- Carries the air cylinder that drives a carton gripper's fork.
- Datum: the cylinder's axis.
- Cylinder: ISO 15552, 32 mm bore. Its head is 45 mm square, with a 30 mm nose that stands out 18 mm and four M6 threads at the corners of a 32.5 mm square.
- To the left and right: two upright plates, 174 mm apart inside, each with two holes for M5 screws, 12 mm below and 14 mm above the axis.
- A hold-down plate rises to 50 mm below the axis.
- Force: 480 N along the axis, both ways, about twelve strokes a minute.
- 300 a year. It travels on a robot's hand, in cardboard dust.

I bridge the two uprights with one flat bar, 174 × 53 mm, screwed on through its ends. That needs threads in the edges, and those set the thickness: in 10 mm plate an M5 thread keeps 2.5 mm of metal on each side. Each end has two, 12 mm deep.

The force bends the plate between the uprights. Each pair of cylinder screws brings 240 N, 71 mm from its end: 17 Nm. At the middle the 30.4 mm hole for the nose leaves 22.6 mm of width, so the stress is 45 MPa. That suits 6061-T6 for a load that reverses all day.

A laser cuts outline and centre hole, which is 0.4 mm wider than the nose. The four 6.6 mm screw holes are drilled. The lower edge is 25 mm below the axis, well clear of the hold-down.

CAD program (CadQuery, mm):

```python
"""Cylinder plate.

x runs across and y up, with the cylinder's axis at x = 0, y = -282. Its head lies on z = 0, and its rod points along +z.
"""

import math
import cadquery as cq

PITCH = {3: 0.5, 4: 0.7, 5: 0.8, 6: 1, 8: 1.25, 10: 1.5, 12: 1.75, 16: 2, 20: 2.5}
CLEAR = {3: 3.4, 4: 4.5, 5: 5.5, 6: 6.6, 8: 9, 10: 11, 12: 13.5, 16: 17.5}
CORE = {3: 2.5, 4: 3.3, 5: 4.2, 6: 5, 8: 6.8, 10: 8.5, 12: 10.2, 16: 14, 20: 17.5}


def tapped(spot, d, depth):
    """The cutter for a tapped hole that runs along -x from its spot."""
    core = CORE[d] / 2
    end = depth + 3 * PITCH[d]
    tip = end + core * math.tan(math.radians(20))
    return (
        cq.Workplane("XY", origin=spot)
        .polyline([(0, 0), (0, d / 2), (-depth, d / 2), (-depth, core), (-end, core), (-tip, 0)])
        .close()
        .revolve(360, (0, 0, 0), (1, 0, 0))
    )


PROFILE = 30
BEAM_Y = 110
PLATE_T, SIDE_BOTTOM = 8, -305
SIDE_IN = BEAM_Y - PROFILE / 2 - PLATE_T
CYLINDER_Z = -282
CYLINDER_PITCH = 32.5
CROSS_SCREWS = (CYLINDER_Z - 12, CYLINDER_Z + 14)
THICK = 10
BOTTOM, TOP = SIDE_BOTTOM - 2, CYLINDER_Z + 28

result = (
    cq.Workplane("XY")
    .center(0, (BOTTOM + TOP) / 2)
    .rect(2 * SIDE_IN, TOP - BOTTOM)
    .extrude(THICK)
    .faces(">Z")
    .workplane(origin=(0, CYLINDER_Z, THICK))
    .hole(30.4)
    .rarray(CYLINDER_PITCH, CYLINDER_PITCH, 2, 2)
    .hole(CLEAR[6])
)

for y in CROSS_SCREWS:
    tool = tapped((SIDE_IN, y, THICK / 2), 5, 12)
    result = result.cut(tool).cut(tool.mirror("YZ"))
```
